- Spreads the load of a propeller strut inside a hull bottom of 4 mm plastic.
- Datum: the strut's leading edge, on the hull's centre line; distances run aft. The strut is 140 mm long.
- Two M8 bolts come down through the hull at 22 and 70 mm.
- A 12 mm motor cable passes at 95 mm, in a bush that needs a 20 mm hole.
- The hull's inside is flat here, at least 179 mm wide before the bilges curve up.
- The plate is bedded on the hull in 0.5 mm of elastic glue.
- Load: up to 450 N of thrust, ahead or astern, 170 mm below the hull's skin.
- Bilge water may lie on it.
- 12 needed a year.

Thrust tips the strut with 450 × 0.17 = 76 N m, but the bolts are only 48 mm apart. Through washers alone, that couple of 1.6 kN would bend the plastic locally.

The plate is therefore 360 mm long and 170 mm wide. It stops just short of the bilge curves, where the hull is stiff. If the pressure varies evenly along its length, the peak is 6 × 76,000 / (170 × 360²) = 0.02 MPa. It presses on the hull at one end and pulls on the glue at the other.

It is cut by laser from 4 mm aluminium 5052, which resists salt water. Corners of 40 mm radius avoid a sharp end to the stiff area. The bolt holes are 9 mm. The 20 mm hole takes the bush, which keeps the cable off the metal edge. The plate is centred on the middle of the 140 mm strut, 70 mm aft of its leading edge.

CAD program (CadQuery, mm):

```python
"""Pod backing. x runs aft from the boat's origin, so the strut's leading edge is at x = 1695; the face on the hull is at z = 0."""

import cadquery as cq

FOIL_CHORD = 140
FOIL_PORTS = (22, 70)
FOIL_DUCT = 95
FOIL_HOLES = [(FOIL_PORTS[0], 9), (46, 20), (FOIL_PORTS[1], 9), (FOIL_DUCT, 14)]
POD_X = 1640
STRUT_Z = 55
POD_PLATE_L = 360
POD_PLATE_W = 170
POD_PLATE_R = 40
POD_PLATE_T = 4
POD_WAY_D = 20  # for the bush that keeps the motor's cable off the backing's edge

STRUT_WAYS = [(POD_X + STRUT_Z + c, d) for c, d in FOIL_HOLES if d < 20]

middle = POD_X + STRUT_Z + FOIL_CHORD / 2

result = (
    cq.Workplane("XY", origin=(middle, 0, 0))
    .rect(POD_PLATE_L, POD_PLATE_W)
    .extrude(POD_PLATE_T)
    .edges("|Z")
    .fillet(POD_PLATE_R)
)

for x, d in STRUT_WAYS[:-1] + [(STRUT_WAYS[-1][0], POD_WAY_D)]:
    result = result.cut(cq.Workplane("XY", origin=(x, 0, 0)).circle(d / 2).extrude(POD_PLATE_T))
```
